Inside a toy's battery case a soft pouch cell lies under a flat plastic lid. Something must fill the space between them so that the cell can't knock up and down, yet can still swell as it ages.

- Cell: 43 mm long, 12 mm wide, 7 mm thick, its long edges rounded to a 2 mm radius.
- Lid: its flat underside is 0.75 mm above the cell.
- The toy falls 2 m onto hard floors many times a day.
- No hard point or edge may press on the pouch.
- It has to stay in place while the cell is lowered in and the lid is snapped on.
- Yearly need: 200,000.

A spring or a moulded rib would load the pouch on a line, so this is foam. It is blanked on a steel-rule die from self-adhesive strip and stuck to the cell before the lid goes on.

At 1 mm thick in a 0.75 mm gap it is squeezed by a quarter. That holds the cell from the first day and leaves most of the gap for swelling, since the foam can be pressed much flatter.

The cell's rounded edges leave a flat 12 - 2 x 2 = 8 mm wide, and the pad is just that wide, so all of it sticks. It is 20 mm long and sits at the middle of the cell, where a pouch bulges most. That spreads the lid's force over about 160 mm². The corners are rounded to 0.6 mm.

The model, in build123d:

```python
"""Cell pad."""

from build123d import *

FOAM_CORNER_R = 0.6
PAD_SIZE = (20, 8, 1)  # foam on the cell, which the lid squeezes
size = PAD_SIZE

with BuildPart() as part:
    with BuildSketch():
        RectangleRounded(*size[:2], FOAM_CORNER_R)
    extrude(amount=size[2])

result = part.part
```
